A pinion on a servo motor's shaft is held against its shoulder by one M8 × 25 screw in the shaft's end. What is missing is the piece between screw and pinion. With z = 0 on the pinion's end face, the shaft's end lies 1 mm below. The pinion's bore is 24 mm with a 0.5 mm chamfer, and its tooth roots are at 41 mm. The gearbox's wheel meshes right up to z = 0, so stay inside the roots. The gearbox leaves 27 mm ahead of that face for this piece and the 8 mm screw head. The shaft's thread is 20 mm deep. The screw pulls with 16 kN, and the piece must not yield, or the pinion works loose under reversing torque. It runs in gear oil. Yearly need: 1,500.

The screw head presses near the middle and the pinion pushes back near the rim, so this is a ring in bending, and that sets both thickness and steel.

The outside is 32 mm: enough to rest on the pinion from radius 12.5 to 15.5 mm, and well inside the tooth roots. The hole is 9 mm for M8. Between the head's mean radius of 5.75 mm and the pinion's of 14 mm the lever is 8.25 mm. At 7 mm thick the hoop stress at the hole's edge is 6 × 16,000 × 8.25 / (2π × 7² × 4.5 × ln(16 / 4.5)) = 451 MPa. Mild steel would yield there; tempered 42CrMo4 bears it.

The screw still reaches 17 mm into the shaft, about twice its diameter. The ring is turned from bar, with 0.5 mm chamfers on all edges, then tumbled and blackened.

CAD program (FreeCAD, mm):

```python
"""End washer."""

import FreeCAD as App
import Part
from FreeCAD import Vector

LEAD_IN = 0.5
CLEAR = {3: 3.4, 4: 4.5, 5: 5.5, 6: 6.6, 8: 9}
END_WASHER = (32, 7)

outside, length = END_WASHER
bore = CLEAR[8]

body = Part.makeCylinder(outside / 2, length).cut(Part.makeCylinder(bore / 2, length))
rims = [e for e in body.Edges if isinstance(e.Curve, Part.Circle)]
body = body.makeChamfer(LEAD_IN, rims)

result = body
Part.show(result)
```
